Close the rear of a servo motor and carry its driver board. We need 60 a year.

Datum: the housing's rear face, distances rearward, angles about the shaft.
- Housing: 63 mm outside, 50 mm bore; its rim may be tapped.
- Shaft bearing 698 (8 × 19 × 6): from 1.5 mm inside the housing to 4.5 mm behind the datum. A 7 mm magnet holder turns behind it.
- Driver board: underside at 11 mm, M2.5 screws on a 52 mm circle at 70, 120, 240 and 290°.
- Six transistors under the board, 1 mm high, in a straight row 33 mm long whose middle is 11.2 mm from the axis at 180°. Their heat must reach the housing through a pad squeezed to 0.4 mm (6 W/mK).
- Motor leads: in a curved nylon guide, 5.9 mm wide, at radius 20.5 mm, centred from 150 to 210°.

Bearing, board and heat path all meet here, so one aluminium piece does all three jobs. 6061 conducts well and turns cleanly; posts, land and slots are then milled.

- A 49.96 mm spigot, 1.5 mm long, centres the shield in the housing's bore. The bearing pocket is bored 6 mm deep from the spigot's face, and a 1.5 mm lip with a 15 mm hole backs the bearing and clears the magnet holder.
- Four 5.5 mm posts, 5 mm long, bring the 6 mm plate up to the board.
- A land of 6 × 32.8 mm rises 3.6 mm, which leaves 0.4 mm for the pad under the transistors. The pad's resistance is 0.0004 / (6 × 0.000197) = 0.34 K/W.
- A 6 mm curved slot takes the lead guide.
- Three M2.5 screws on a 56.5 mm circle hold the shield, their heads in 3 mm wells.

Two blind pockets, 13 mm wide, lie opposite the leads.

The part in CadQuery (millimetres):

```python
"""End shield."""

import math
import cadquery as cq

PITCH = {2.5: 0.45, 3: 0.5, 4: 0.7, 5: 0.8, 6: 1, 8: 1.25}
CLEAR = {2.5: 2.9, 3: 3.4, 4: 4.5, 5: 5.5, 6: 6.6}
WELL = {2.5: 5, 3: 6.5, 4: 8, 5: 10, 6: 11}
SLIP = 0.04  # off a pilot's diameter
BEARING_FIT = 0.006  # k5 on a journal, N7 in a seat
LEAD_IN = 0.5
STATOR_D = 50
MOTOR_D = 63
SHIELD_PCD, BOARD_PCD, BOARD_ANGLES = 56.5, 52, (70, 120, 240, 290)
SHIELD = 6
SHIELD_PILOT = 1.5
SHIELD_LIP_D = 15
POSTS = 5
LEAD_R = 20.5
LEAD_PITCH = 30
LEAD_SLOT = 6
FET_X, FET_PITCH, FET_H, GAP_PAD, GAP_PAD_W = -11.2, 5.8, 1, 0.4, 6  # the row of six transistors under a driver, and its 0.5 thermal pad as squeezed


def polar(r, angle):
    return r * math.cos(math.radians(angle)), r * math.sin(math.radians(angle))


def level(z):
    return cq.Workplane("XY", origin=(0, 0, z))


BEARINGS = {"698": (8, 19, 6)}


def bearing_seat(number):
    """Its diameter and depth."""
    _, outside, wide = BEARINGS[number]
    return outside - BEARING_FIT, wide


def shield_holes():
    return [polar(SHIELD_PCD / 2, 30 + 120 * k) for k in range(3)]


def board_holes():
    return [polar(BOARD_PCD / 2, angle) for angle in BOARD_ANGLES]


def lead_slot(wide, z, height):
    first, last = 180 - LEAD_PITCH, 180 + LEAD_PITCH
    inner, outer = LEAD_R - wide / 2, LEAD_R + wide / 2

    def tip(angle, way):
        (x, y), (dx, dy) = polar(LEAD_R, angle), polar(wide / 2, way)
        return x + dx, y + dy

    return (
        level(z)
        .moveTo(*polar(outer, first))
        .threePointArc(polar(outer, 180), polar(outer, last))
        .threePointArc(tip(last, last + 90), polar(inner, last))
        .threePointArc(polar(inner, 180), polar(inner, first))
        .threePointArc(tip(first, first - 90), polar(outer, first))
        .close()
        .extrude(height)
    )


def fet_land(z, height):
    return (
        level(z)
        .center(FET_X, 0)
        .rect(GAP_PAD_W, 6 * FET_PITCH - 2)
        .extrude(height)
        .edges("|Z")
        .fillet(1)
    )


def make_end_shield():
    """Its land takes the heat of the driver's transistors to the housing. z = 0 is the housing's rear face, and rearward is -z."""
    outside, wide = bearing_seat("698")
    top = SHIELD_PILOT
    seat_r, pilot_r = outside / 2, (STATOR_D - SLIP) / 2
    shield = (
        cq.Workplane("XZ")
        .polyline([
            (seat_r, top - 0.3),
            (seat_r + 0.3, top),
            (pilot_r - LEAD_IN, top),
            (pilot_r, top - LEAD_IN),
            (pilot_r, 0),
            (MOTOR_D / 2, 0),
            (MOTOR_D / 2, -SHIELD),
            (SHIELD_LIP_D / 2, -SHIELD),
            (SHIELD_LIP_D / 2, top - wide),
            (seat_r, top - wide),
        ])
        .close()
        .revolve(360, (0, 0, 0), (0, 1, 0))
    )

    # two straight pockets, each between points at 33 and 48 degrees
    half = math.radians((48 - 33) / 2)
    middle = (33 + 48) / 2
    for way in (1, -1):
        pocket = (
            level(-SHIELD)
            .center(*polar(18.5 * math.cos(half), way * middle))
            .slot2D(2 * 18.5 * math.sin(half) + 13, 13, way * (middle + 90))
            .extrude(SHIELD - 0.5)
        )
        shield = shield.cut(pocket)

    # posts for the board, and the transistors' land
    shield = shield.union(level(-SHIELD).pushPoints(board_holes()).circle(2.75).extrude(-POSTS))
    shield = shield.union(fet_land(-SHIELD, FET_H + GAP_PAD - POSTS))

    # tapped M2.5 holes in the posts
    for d, depth in ((2.5, 6), (round(2.5 - PITCH[2.5], 2), 6 + 3 * PITCH[2.5])):
        shield = shield.cut(level(-SHIELD - POSTS).pushPoints(board_holes()).circle(d / 2).extrude(depth))

    # counterbored M2.5 holes in the flange
    for d, depth in ((CLEAR[2.5], SHIELD), (WELL[2.5], 3)):
        shield = shield.cut(level(-SHIELD).pushPoints(shield_holes()).circle(d / 2).extrude(depth))

    return shield.cut(lead_slot(LEAD_SLOT, -SHIELD, SHIELD + top))


result = make_end_shield()
```
